A hand-pulled garden cart has a short frame under its plastic tray. I need the cross member in the middle of it, which supports the floor and anchors a brace from the front axle.

Take the centre of its top face as datum, x forward and z up.
- The tray's flat floor rests on z = 0.
- Two side rails stand with their feet at z = 0. Their webs are 2.5 mm thick, inner faces at y = ±171.7, and each has an outward flange whose underside is at z = 27.5. Each foot has a notch 52.5 mm long and 2.5 mm high, centred on x = 0, which leaves room for a bend under the web. The member has to tie the two together.
- The brace is a flat bar 42 × 4 mm that leans 36.7° off the vertical, its top towards the rear. It takes two M8 bolts square to its face; on its upper face their centres are at x = 44, y = ±10, z = -18.
- The front tyres pass below z = -36.

The brace pushes with up to 2,030 N along its length when a wheel hits a kerb. Wet soil and rain reach every face. Quantity: 100,000 a year.

The kerb load sets the section. Its upward part, 2,030 × cos 36.7° = 1,630 N, acts at the middle of a 343 mm span and gives 140 Nm. A flat strip would fold, so I use a channel in 2.5 mm S235 with flanges reaching about 29 mm below the top, clear of the tyres. At the bolt holes it has about 1,100 mm³, which gives about 120 MPa.

The front flange leans 36.7°, so the brace bolts flat against its underside and pushes in line with it. The flanges are deepest over the middle 70 mm and taper towards the ends, where the bending moment falls away.

At each end a 50 mm wide ear turns up outside the rail to z = 21. That leaves 6.5 mm under the rail's flange for the weld. Reliefs beside the ears let them bend freely. A progressive die makes the part, and it is powder coated after welding.

The part in FreeCAD (millimetres):

```python
"""Middle member. A channel under the floor, with ears that lap the rails. Its front flange lies in line with the support arm."""

from math import asin, atan2, cos, degrees, hypot, radians, sin, tan
import FreeCAD as App
import Part
from FreeCAD import Vector

TYRE_D = 254
AXLE_Z = TYRE_D / 2
FLOOR_Z = 290
PLAY = 0.5
BOLT_HOLE = 9
FLOOR_HALF = 170
BOSS_Y = FLOOR_HALF + 1.2
SHEET, FLAT, PLATE = 2.5, 3, 4  # strip thicknesses; bends have one thickness of inside radius
RAIL_Y = BOSS_Y + PLAY
MIDDLE_X, MIDDLE_W, MIDDLE_EAR = -129, 50, 21
CHANNEL_X, CHANNEL_DROP, CHANNEL_END_DROP, CHANNEL_TAPER_Y = 33, 28, 6, 35  # flanges of the middle member
CHANNEL_HALF = RAIL_Y + SHEET  # their tips are welded under the rails and peep out beside the ears
SUPPORT_BOLT_Y, SUPPORT_BOLT_DROP = 10, 20
BLOCK_H = 32
ARM_Z = AXLE_Z + BLOCK_H / 2
CROSS_PLATE_Z = ARM_Z + PLATE + 3  # on an M16 thrust washer
KINGPIN_Z = CROSS_PLATE_Z + FLAT
TONGUE_H = 20
TONGUE_Z = KINGPIN_Z + PLAY + TONGUE_H / 2
SUPPORT_Z = TONGUE_Z + TONGUE_H / 2 + PLAY
SUPPORT_KNEE = 16
SUPPORT_RUN, SUPPORT_RISE = -SUPPORT_KNEE - MIDDLE_X - CHANNEL_X, FLOOR_Z - SHEET / 2 - SUPPORT_Z - PLATE / 2
SUPPORT_LEAN = degrees(atan2(SUPPORT_RUN, SUPPORT_RISE) + asin((SHEET + PLATE) / 2 / hypot(SUPPORT_RUN, SUPPORT_RISE)))  # straight from the post to the middle member's flange
SIDES = (1, -1)  # left, right


def edges_along(shape, direction, z):
    """The edges that run along a direction and have their middle at height z."""
    return [
        e
        for e in shape.Edges
        if abs(e.CenterOfMass.z - z) < 1e-5
        and (e.Vertexes[-1].Point - e.Vertexes[0].Point).cross(direction).Length < 1e-5
    ]


def flange_plane(x, t, lean):
    """The middle of a flange that hangs from a member's top and leans forward: from the bend's corner, with y up the flange."""
    c, s = cos(radians(lean)), sin(radians(lean))
    return App.Placement(Vector(x, 0, -t / 2), App.Rotation(Vector(0, 1, 0), Vector(-s, 0, c), Vector(c, 0, s)))


def flanged(x, t, lean, half, end_drop, taper_y, drop):
    """A member's top, from x = 0, with the bend and the tapered flange that leans forward."""
    setback = 1.5 * t * tan(radians((90 - lean) / 2))
    crease = x - setback

    def on_bend(radius, angle):
        return Vector(crease + radius * cos(radians(angle)), -half, -2 * t + radius * sin(radians(angle)))

    middle = (90 + lean) / 2
    start, end = Vector(0, -half, 0), Vector(0, -half, -t)
    outer, inner = Vector(crease, -half, 0), Vector(crease, -half, -t)
    profile = Part.Wire([
        Part.LineSegment(start, outer).toShape(),
        Part.Arc(outer, on_bend(2 * t, middle), on_bend(2 * t, lean)).toShape(),
        Part.LineSegment(on_bend(2 * t, lean), on_bend(t, lean)).toShape(),
        Part.Arc(on_bend(t, lean), on_bend(t, middle), inner).toShape(),
        Part.LineSegment(inner, end).toShape(),
        Part.LineSegment(end, start).toShape(),
    ])
    top = Part.Face(profile).extrude(Vector(0, 2 * half, 0))

    tip = -drop / cos(radians(lean))
    side = [(half, -setback), (half, -end_drop), (taper_y, tip)]
    points = [Vector(px, py, -t / 2) for px, py in side + [(-px, py) for px, py in side[::-1]]]
    flange = Part.Face(Part.makePolygon(points + points[:1])).extrude(Vector(0, 0, t))
    for px, py, radius in [(half, -end_drop, t / 2), (taper_y, tip, 20)]:
        corners = [Vector(s * px, py, 0) for s in SIDES]
        edges = [min(flange.Edges, key=lambda e: e.CenterOfMass.distanceToPoint(corner)) for corner in corners]
        flange = flange.makeFillet(radius, edges)
    flange.Placement = flange_plane(x, t, lean)
    return top.fuse(flange)


taper = (CHANNEL_HALF, CHANNEL_END_DROP, CHANNEL_TAPER_Y, CHANNEL_DROP)
front = flanged(CHANNEL_X, SHEET, SUPPORT_LEAN, *taper)
rear = flanged(CHANNEL_X, SHEET, 0, *taper).rotated(Vector(0, 0, 0), Vector(0, 0, 1), 180)

# room for the ears and their reliefs
reliefs = []
for s in SIDES:
    corner = Vector(-MIDDLE_W / 2 - SHEET, s * CHANNEL_HALF - 2 * SHEET, -SHEET)
    relief = Part.makeBox(MIDDLE_W + 2 * SHEET, 4 * SHEET, SHEET, corner)
    reliefs.append(relief.makeFillet(SHEET / 2, edges_along(relief, Vector(0, 0, 1), -SHEET / 2)))

# a bent strip with an ear at each end
inside = Part.makeBox(MIDDLE_W, 2 * CHANNEL_HALF, MIDDLE_EAR, Vector(-MIDDLE_W / 2, -CHANNEL_HALF, 0))
inside = inside.makeFillet(SHEET, edges_along(inside, Vector(1, 0, 0), 0))
ears = Part.makeBox(
    MIDDLE_W,
    2 * (CHANNEL_HALF + SHEET),
    MIDDLE_EAR + SHEET,
    Vector(-MIDDLE_W / 2, -CHANNEL_HALF - SHEET, -SHEET),
)
ears = ears.makeFillet(2 * SHEET, edges_along(ears, Vector(1, 0, 0), -SHEET)).cut(inside)
ears = ears.makeFillet(FLAT, edges_along(ears, Vector(0, 1, 0), MIDDLE_EAR))

plane = flange_plane(CHANNEL_X, SHEET, SUPPORT_LEAN)
support_bolts = [
    Part.makeCylinder(
        BOLT_HOLE / 2,
        2 * SHEET,
        plane.multVec(Vector(s * SUPPORT_BOLT_Y, -SUPPORT_BOLT_DROP, -SHEET)),
        plane.Rotation.multVec(Vector(0, 0, 1)),
    )
    for s in SIDES
]

result = front.fuse(rear).cut(reliefs).fuse(ears).cut(support_bolts).removeSplitter()
Part.show(result)
```
